Each leg of a 45 kVA transformer has a low-voltage winding next to the core.

- Output: 120 V at 125 A, continuous, 60 Hz. The core gives 3.75 V a turn.
- The whole transformer may lose 800 W, and its windings may rise by 115 K on average in 40 °C air. Heat leaves only through resin.
- Datum: the leg's axis and mid-height. An insulating tube on the leg measures 74 x 136 mm outside. Wedges 2 mm thick go between tube and winding on all four sides.
- A lead bar, 25 x 3 mm, is welded to the inner end and lies inside the eye on the right. A like bar is welded to the outer end, outside on the right.
- The high-voltage winding surrounds this one. It is 300 mm high, and its eye is 193 x 121 mm, with insulation and a shield between.
- The coil is made off the core and slid onto its leg.
- 900 a year.

120 / 3.75 gives 32 turns. For 125 A I use aluminium foil, 300 x 0.5 mm, one turn to a layer. That is 125 / 150 = 0.83 A/mm². A turn averages 0.49 m, so the hot resistance is 32 x 0.49 x 0.042 / 150 = 4.4 mΩ and the loss about 70 W. Copper of the same resistance would weigh twice as much and cost more.

Foil has only 3.75 V between neighbouring turns, so thin resin-coated aramid insulates them. The foil takes 16 mm of the 19 mm build. Its height matches the outer winding's 300 mm, which keeps the axial force in a fault small.

The eye is 143 x 78 mm: tube and wedges take 140 x 78, and the start bar needs 3 mm more on the right. Outside, the winding measures 181 x 116 mm.

It is wound on a collapsible mandrel and baked. The aramid then bonds the turns into a stiff ring that needs no former.

CAD program (FreeCAD, mm):

```python
"""Secondary winding. 32 turns of aluminium foil, 120 V, 125 A. Resin-coated aramid lines the eye and bonds the turns, so that it needs no former."""

import FreeCAD as App
import Part
from FreeCAD import Vector

LEG_W = 70
STACK = 132
WINDING_H = 300
BAR_T = 3
TUBE_T, WEDGE_T = 2, 2
SECONDARY = (TUBE_T + WEDGE_T, 23, BAR_T, 0)
layer = SECONDARY
height = WINDING_H

inner, outer, right, left = layer


def rounded_block(build):
    length = STACK + 2 * build + right + left
    width = LEG_W + 2 * build
    corner = Vector((right - left) / 2 - length / 2, -width / 2, -height / 2)
    block = Part.makeBox(length, width, height, corner)
    upright = [e for e in block.Edges if e.BoundBox.ZLength > height / 2]
    return block.makeFillet(build + 1, upright)


ring = rounded_block(outer).cut(rounded_block(inner))

result = ring
Part.show(result)
```
